In a tool balancer a spiral spring is anchored at its inner end to a sleeve on the spindle; this part is that sleeve. The spindle seat is 15.96 mm in diameter. Measured forward from the spindle's rear shoulder, a bush flange limits the length to 58.3 mm, and a 5 × 5 × 22 mm key is centred at 29.3 mm with its top 10 mm from the axis. The spring strip is 55 mm wide and 0.9 mm thick and, seen from the front, winds outward clockwise; its innermost coil has an inside radius of 13.55 mm and ends in a tab bent inward at 2 mm inside radius, reaching to 9.55 mm from the axis. The torque swings between about 6 and 10 N m at every stroke, in grease. Make 8,000 a year.

The spring's tab is where a strip like this tends to crack, so the sleeve must support its bend. The outside is 27 mm, which carries the first coil. A 2.4 mm slit takes the tab, and the edge that the spring pulls against is rounded to 2 mm, the same as the bend.

The slit starts 9.2 mm from the axis and leaves about 1.4 mm of wall over the 16 mm bore. The keyway, 5.06 mm wide, is on the opposite side, so the two don't weaken the same place. At 10 N m the key carries 10 / 0.008 = 1,250 N on 17 × 2 mm, or 37 MPa, which plain C45 bears without hardening.

It is turned from bright bar to 57.9 mm, so 0.4 mm stays free at the bush. Keyway and slit run the full length, which lets a broach and a cutter pass straight through.

The part in CadQuery (millimetres):

```python
"""Arbor. The spindle is the Y axis and y runs rearward; the spindle's rear shoulder, where the seat ends, is at y = 61.8."""

import cadquery as cq

SPINDLE = {"pinion": (8.2, -15, -11.5), "neck": (5.5, -11.5, -3), "front": (9.96, -3, 3.9), "seat": (15.96, 3.9, 61.8),
           "axle": (17.96, 61.8, 127.7), "wheel": (27.9, 127.7, 150), "rear": (11.95, 150, 160)}  # diameter, from, to
KEYWAY_W = 5.06
KEYWAY_R = 10.3
ARBOR_D, ARBOR_BORE, SLIT_W, SLIT_Z, SLIT_FLOOR, SLIT_ROUND = 27, 16, 2.4, 3.2, 9.2, 2


def front(y):
    """The plane at depth y, seen from the front."""
    return cq.Workplane("XZ", origin=(0, y, 0))


_, start, end = SPINDLE["seat"]
arbor = (
    front(end)
    .circle(ARBOR_D / 2)
    .circle(ARBOR_BORE / 2)
    .extrude(end - start)
    .faces(">Y")
    .edges(cq.selectors.RadiusNthSelector(-1))
    .chamfer(0.5)
)

keyway = front(end).center(-KEYWAY_R / 2, 0).rect(KEYWAY_R, KEYWAY_W).extrude(end - start)

flank, back, top = SLIT_Z - SLIT_W / 2, SLIT_Z + SLIT_W / 2, ARBOR_D / 2 + 0.02  # the driving flank is rounded to the spring's bend
slit = (
    front(end)
    .moveTo(SLIT_FLOOR, back)
    .lineTo(SLIT_FLOOR, flank)
    .lineTo(top - SLIT_ROUND, flank)
    .tangentArcPoint((top, flank - SLIT_ROUND), relative=False)
    .lineTo(top, -flank)
    .lineTo(ARBOR_D, -flank)
    .lineTo(ARBOR_D, back)
    .close()
    .extrude(end - start)
)

result = arbor.cut(keyway).cut(slit)
```
